Both arms of a tray-carrying robot end inside its chest in a solid bar, 20 mm square. This part sits on top of a 30 × 30 × 2 mm steel mast and holds both bars.

Datum: the mast's centre and its top face.
- It is welded all round to the mast's top.
- The bars lie crosswise, in line, 28 mm above the mast's top and 5 mm behind its centre. Their inner ends are 2 mm either side of the middle.
- One M8 screw per bar, from above, 13 mm either side of the middle. It reaches 8.4 mm below the bar.
- Each laden arm twists its bar forward with 25 N m.
- The bars must line up by themselves when they are slid in from the sides.
- The threads must survive welding and coating.

One per robot, 600 a year.

The bars need a flat, stiff seat and real depth of thread, so this is a solid piece, milled from bright flat steel in one set-up.

It is 30 mm deep, like the mast, and 72 mm wide, so each bar rests on it for 34 mm. The seat lies 18 mm above the mast. Ahead of it a step, 5 mm high, lines up both bars; the seat is 20.1 mm deep for the 20 mm bars, and the step's top edge has a 1 mm chamfer, so that a bar that comes in high settles against it.

To keep a bar from rocking, its screw must clamp with 25,000 N mm / 10 mm = 2.5 kN, which is light for an M8.

The holes lie right over the mast's side walls. Drilled through, they would open on the weld. So they are blind: 10.5 mm of thread in a 14.5 mm hole, which leaves 3.5 mm of steel underneath, less the drill's point. At the top they are open, and the coat would clog the threads, so both holes are plugged before coating.

The part in build123d (millimetres):

```python
"""Shoulder block. Both arms' stubs lie on it against the step, one screw each."""

import math
from build123d import *

LEAN = 7  # degrees; the seam between the front and rear halves of the robot's shell leans back, and the bars lie on it
SEAM_X = 86  # where that seam meets the floor
SHOULDER_Z = 1201
ARM_TUBE = 20
STUB_SCREW_Y = 13
MAST = 30
BLOCK_W, BLOCK_T, BLOCK_STEP, BLOCK_SEAT, BLOCK_LEAD = 72, 18, 5, ARM_TUBE + 0.1, 1
BLOCK_THREAD, BLOCK_DRILL = 10.5, 14.5  # blind M8, closed toward the mast's weld
SIDES = (1, -1)
ON = (Align.CENTER, Align.CENTER, Align.MIN)


def tan(degrees):
    return math.tan(math.radians(degrees))


def seam_x(z):
    return SEAM_X - z * tan(LEAN)


SHOULDER_X = seam_x(SHOULDER_Z)
MAST_X = SHOULDER_X + (MAST - ARM_TUBE) / 2
BLOCK_HOLES = [(SHOULDER_X - MAST_X, s * STUB_SCREW_Y) for s in SIDES]

with BuildPart() as block:
    Box(MAST, BLOCK_W, BLOCK_T + BLOCK_STEP, align=ON)
    with Locations((-MAST / 2, 0, BLOCK_T)):
        Box(BLOCK_SEAT, BLOCK_W, BLOCK_STEP, align=(Align.MIN, Align.CENTER, Align.MIN), mode=Mode.SUBTRACT)
    chamfer(block.edges().group_by(Axis.Z)[-1].sort_by(Axis.X)[0], BLOCK_LEAD)
    with Locations([(x, y, BLOCK_T) for x, y in BLOCK_HOLES]):
        Hole(8 / 2, BLOCK_THREAD)
        Hole(6.8 / 2, BLOCK_DRILL)

result = block.part
```
